A pipette's volume knob must be lockable by thumb while the plunger stays free to move, so the lock rides in the plunger's tube. Heights are from the sill of the tube's front slot, which spans 100° and is open at the top. The tube is 16.8 mm outside and 13.4 mm inside, widening to 13.7 mm at its top, 13.7 mm up. Inside stands a wheel keyed to the knob, 9.6 mm across, with ten gaps 1.6 mm wide and its top at 4.6 mm. At the back a ridge with 32° flanks and its crest at 6.5 mm radius lies 2.3 mm up, in a channel of at least 7.4 mm radius. The knob's ceiling is at 14.2 mm, and its skirt, 19.4 mm inside, begins at 8.4 mm. A 2 mm push must lock or free the wheel and stay put when the plunger snaps back. The locked knob may see 0.3 N m. Annual quantity: 20,000.

The slider is a ring inside the tube with a pad that fills the slot, so the slot's edges take the torque. A rib on the pad, at 9 mm radius, gives the thumb a hold and still passes inside the knob's skirt.

Five teeth, 1.2 mm wide, stand in the ring's bore. Down, they enter the wheel's gaps by 1.6 mm; up, they clear it by 0.4 mm. At 0.3 N m each tooth takes about 14 N. Counting only the engaged height, that is some 30 MPa at its root, which acetal stands.

At the back two slots free an arm 9 mm long, with a bump near its end. The ridge lies midway between the bump's two positions, so the arm presses on a flank in either one and takes up the play. It thickens from 0.7 mm at the tip to 1.3 mm at the root, which spreads the bending; passing the ridge strains it about 2%. I estimate 5 N of push, to be tested. Acetal also springs back well after many cycles.

The part in FreeCAD (millimetres):

```python
"""Lock slider. Its tapered detent arm bears on the tube's ridge at both ends of the travel, takes up the play, and passes the ridge at about 5 N"""

from math import cos, radians, sin, tan
import FreeCAD as App
import Part
from FreeCAD import Vector

DRAFT = 0.55
CLICKS = 10
TUBE_R = 8.4
SLOT_ANGLE = 100
SLIDER_L, THUMB_R = 12, 9
SLIDER_R = 6.63
SLIDER_PLAY = 0.13
SLIDER_BORE = 5.3
SLIDER_TEETH_H = 3
ARM_L = 9
ARM_ARC = 36
ARM_SLOT = 11
BUMP_H = 1.3
BUMP_R = 7.25
RIDGE_R = 6.5
RAMP = 32
CHANNEL_ARC = 31

ORIGIN = Vector(0, 0, 0)
Z_AXIS = Vector(0, 0, 1)


def turned(*points, arc=360, about=0, blends=()):
    """Revolves a profile of (r, z) points; blends are (index of a point, radius)."""
    corners = [Vector(r, 0, z) for r, z in points]
    radii = dict(blends)
    bends = []
    for i, corner in enumerate(corners):
        start = middle = end = corner
        if i in radii:
            radius = radii[i]
            back = (corners[i - 1] - corner).normalize()
            ahead = (corners[(i + 1) % len(corners)] - corner).normalize()
            inward = (back + ahead).normalize()
            half = back.getAngle(ahead) / 2
            start = corner + back * (radius / tan(half))
            middle = corner + inward * (radius / sin(half) - radius)
            end = corner + ahead * (radius / tan(half))
        bends.append((start, middle, end))

    edges = []
    for i, (start, middle, end) in enumerate(bends):
        if i in radii:
            edges.append(Part.Arc(start, middle, end).toShape())
        edges.append(Part.makeLine(end, bends[(i + 1) % len(bends)][0]))
    profile = Part.Face(Part.Wire(edges))
    solid = profile.revolve(ORIGIN, Z_AXIS, arc)
    return solid.rotated(ORIGIN, Z_AXIS, about - arc / 2 if arc < 360 else 0)


def sector(inner, outer, angle, about, height, z=0, taper=0):
    """A ring's sector, at a level; the taper leans all its sides inwards."""

    def at(r, a):
        return Vector(r * cos(radians(about + a)), r * sin(radians(about + a)), z)

    half = angle / 2
    inset = height * tan(radians(taper))
    ring = turned((inner, z), (outer, z), (outer - inset, z + height), (inner + inset, z + height))

    # moving the wedge along its bisector insets both of its flanks
    wedge = Part.Face(Part.makePolygon([at(0, 0), at(2 * outer, -half), at(2 * outer, half), at(0, 0)]))
    shift = inset / sin(radians(half))
    lean = Vector(shift * cos(radians(about)), shift * sin(radians(about)), height)
    return ring.common(wedge.extrude(lean))


arm = RIDGE_R - 0.05
run = (BUMP_R - arm) / tan(radians(RAMP))

p = turned((SLIDER_BORE + 0.25, 0), (SLIDER_R, 0), (SLIDER_R, BUMP_H), (SLIDER_R - 0.11, SLIDER_L), (SLIDER_BORE + 0.1, SLIDER_L), (SLIDER_BORE, SLIDER_TEETH_H))

pad = (6, TUBE_R - SLIDER_PLAY, SLOT_ANGLE - 3, -90)
p = p.fuse(sector(*pad, BUMP_H))
p = p.fuse(sector(*pad, SLIDER_L - BUMP_H, z=BUMP_H, taper=DRAFT))

# thumb rib
p = p.fuse(turned((8, BUMP_H), (THUMB_R, BUMP_H), (THUMB_R - 0.05, BUMP_H + 4.5), (8, BUMP_H + 5.5), arc=64, about=-90, blends=[(2, 1)]))

# teeth
tooth = Part.makeBox(1.9, 1.2, 3, Vector(4.95 - 1.9 / 2, -1.2 / 2, SLIDER_TEETH_H))
count = CLICKS // 2
teeth = [tooth.rotated(ORIGIN, Z_AXIS, -90 + i * 360 / count) for i in range(count)]
p = p.multiFuse(teeth).removeSplitter()

p = p.cut(sector(5, 8, ARM_ARC + ARM_SLOT, 90, SLIDER_L))
p = p.fuse(turned((arm - 0.7, 0), (arm, 0), (arm, BUMP_H), (arm - 0.1, SLIDER_L), (arm - 1.35, SLIDER_L), (arm - 1.4, ARM_L), arc=ARM_ARC + ARM_SLOT, about=90))
for side in (-1, 1):
    arm_slot = sector(4.9, 8, ARM_SLOT, 90 + side * (ARM_ARC + ARM_SLOT) / 2, ARM_L, taper=0.7)
    p = p.cut(arm_slot)
p = p.fuse(turned((arm - 0.3, BUMP_H), (arm, BUMP_H - run), (BUMP_R, BUMP_H), (arm - 0.05, BUMP_H + run + 0.08), arc=CHANNEL_ARC - 5, about=90))

result = p.removeSplitter()
Part.show(result)
```
